One half of a dredging auger carries silt toward the hood's middle with a left-hand screw, built up from equal segments on a steel tube 60 mm across and 280 mm long. Hubs of the same diameter are welded to the tube's ends. Each segment covers half a turn, and four follow one another. The hood's wall is 124 mm from the auger's axis and its front screen 122, and stones up to 17 mm thick, which the screen's slots let in, must pass between. The auger turns at up to 120 rpm; one segment's share of its working torque is 37.5 N m. Wet sand and grit rub on it all the time. At four segments a machine, 240 are needed a year.

An outside diameter of 210 mm leaves 19 mm to the wall and 17 to the screen, so a 17 mm stone clears the wall by 2 mm but has nothing to spare at the screen, where any run-out of the rim would pinch it. Before the part is made, its outside diameter must come down to 206 mm, which leaves 19 mm there. With a pitch of 138 mm each half turn advances 69, and four advance 276. The sloping metal adds some 6 mm at the root, so they take up 282 mm and reach 1 mm past each end of the tube, onto the hubs.

The torque share pushes a segment along the axis with about 2π × 37.5 / 0.138 = 1.7 kN. Taken halfway out, 37.5 mm from the tube, that bends the root with 64 N m. The root is some 117 mm long along the helix; at 5 mm thickness it sees about 130 MPa. S235 carries that and welds easily, though a stone jammed at one segment's rim could still bend it. Sand also wears this soft steel: at 4 mm thickness the root sees about 205 MPa, close to the 235 at which it yields, so a segment worn that thin must be replaced.

Each segment is a laser-cut ring sector, pressed to its pitch. Half turns need only a small press tool and slide onto the tube from the side, where a continuous screw would need special rolls. The inner edge leaves 0.1 mm to the tube for the weld.

The part in CadQuery (millimetres):

```python
"""Left-hand flight."""

import math
import cadquery as cq

WELD_GAP = 0.2
CORE_D = 60
FLIGHT_D = 210
FLIGHT_T = 5
FLIGHT_PITCH = 138


def polar(radius, angle):
    return cq.Vector(radius * math.cos(math.radians(angle)), radius * math.sin(math.radians(angle)), 0)


def helicoid(hand, lift, inner, outer, angle):
    """A face of a flight: the screw surface, moved by lift along its normal."""
    rise = FLIGHT_PITCH / (2 * math.pi)

    def point(r, a):
        lean = math.atan2(rise, r)
        spot = polar(r, a) - polar(lift * math.sin(lean), a + 90)
        return cq.Vector(spot.x * hand, spot.y, rise * math.radians(a - 90) + lift * math.cos(lean))

    return cq.Face.makeSplineApprox(
        [[point(inner + (outer - inner) * i / 8, 90 + angle * (j / 18 - 0.5)) for i in range(9)] for j in range(19)],
        tol=0.005,
    )


hand = -1

surface = helicoid(hand, 0, CORE_D / 2 + WELD_GAP / 2, FLIGHT_D / 2, 190)

half_space = (
    cq.Workplane("XY")
    .box(2 * FLIGHT_D, FLIGHT_D, 2 * FLIGHT_PITCH, centered=(True, False, True))
    .translate((0, WELD_GAP, 0))
)

blade = (
    cq.Workplane(obj=surface.thicken(FLIGHT_T / 2))
    .union(cq.Workplane(obj=surface.thicken(-FLIGHT_T / 2)))
    .intersect(half_space)
)

result = blade
```
